- What it does: ends a vacuum adapter with an ISO-K 63 face, so that a line can be clamped on.
- Datum: seal face, depths measured down from it, all round one axis.
- Centring ring: enters a recess 70 to 70.2 mm across and 4.5 mm deep. Its O-ring lies on the flat face outside the recess.
- Claw clamps: hook over a 95 mm rim into the back face, 12 mm down, in a groove from 80 to 90 mm across and 2 mm deep.
- Tube from below: stainless 304, 65 mm outside, 60 mm bore, cut to whatever length suits. Gastight joint, no pocket open to the vacuum, bore kept at 60 mm.
- Forces: air presses the line on with about 500 N; the tube can bring a moment of 10 N·m.
- Inside: dry, dilute chlorine or hydrogen fluoride, -20 to 150 °C.
- The recess and the seal face are not machined again after joining.
- Quantity: 500 a year.

The standard sets the outside; the open question is how to join the tube without spoiling the recess. The flange is 304, like the tube, and is welded to it from the bore, so the gap behind the weld opens to the air.

The tube sits in a socket 65.4 mm across and only 3 mm deep. That leaves 12 - 4.5 - 3 = 4.5 mm between the seam and the recess floor. A weld about 3 mm wide reaches 1.5 mm of that, so 3 mm stays solid. A socket 6 mm deep would leave 1.5 mm, and the weld would reach the floor. Shallow as it is, the socket still centres the tube.

Between socket and claw groove 7.3 mm of metal remains, and 10 mm above the groove, to carry the claws' pull.

The flange is turned from bar in two chuckings, socket and claw groove first. Recess and seal face are cut last and together, so they run true to each other.

The model, in FreeCAD:

```python
"""Clamp flange. Weld socket and claw groove at z = 0, seal face on top."""

import FreeCAD as App
import Part
from FreeCAD import Vector

EDGE = 0.3  # edge break
TUBE_D, TUBE_WALL = 65, 2.5
BORE = TUBE_D - 2 * TUBE_WALL
SOCKET_D = TUBE_D + 0.4  # weld socket, with play for the tube
ISO_D, ISO_T, ISO_CHAMFER = 95, 12, 0.5
RECESS_D, RECESS_DEPTH = 70, 4.5  # takes the centring ring
CLAW_IN, CLAW_OUT, CLAW_DEPTH = 80, 90, 2  # groove for the claw clamps
ISO_SOCKET = 3  # depth: shallow, to keep the weld away from the recess


def circles(part, d):
    """The round edges of diameter d, from the lowest up."""
    edges = [e for e in part.Edges if isinstance(e.Curve, Part.Circle) and abs(2 * e.Curve.Radius - d) < 0.001]
    return sorted(edges, key=lambda e: e.CenterOfMass.z)


flange = Part.makeCylinder(ISO_D / 2, ISO_T)
flange = flange.cut(Part.makeCylinder(BORE / 2, ISO_T))
flange = flange.cut(Part.makeCylinder(RECESS_D / 2, RECESS_DEPTH, Vector(0, 0, ISO_T - RECESS_DEPTH)))
flange = flange.cut(Part.makeCylinder(SOCKET_D / 2, ISO_SOCKET))
groove = Part.makeCylinder(CLAW_OUT / 2, CLAW_DEPTH).cut(Part.makeCylinder(CLAW_IN / 2, CLAW_DEPTH))
flange = flange.cut(groove)
flange = flange.makeChamfer(ISO_CHAMFER, circles(flange, ISO_D))
flange = flange.makeChamfer(
    EDGE, [circles(flange, RECESS_D)[-1], *(circles(flange, d)[0] for d in (SOCKET_D, CLAW_IN, CLAW_OUT))]
)

result = flange
Part.show(result)
```
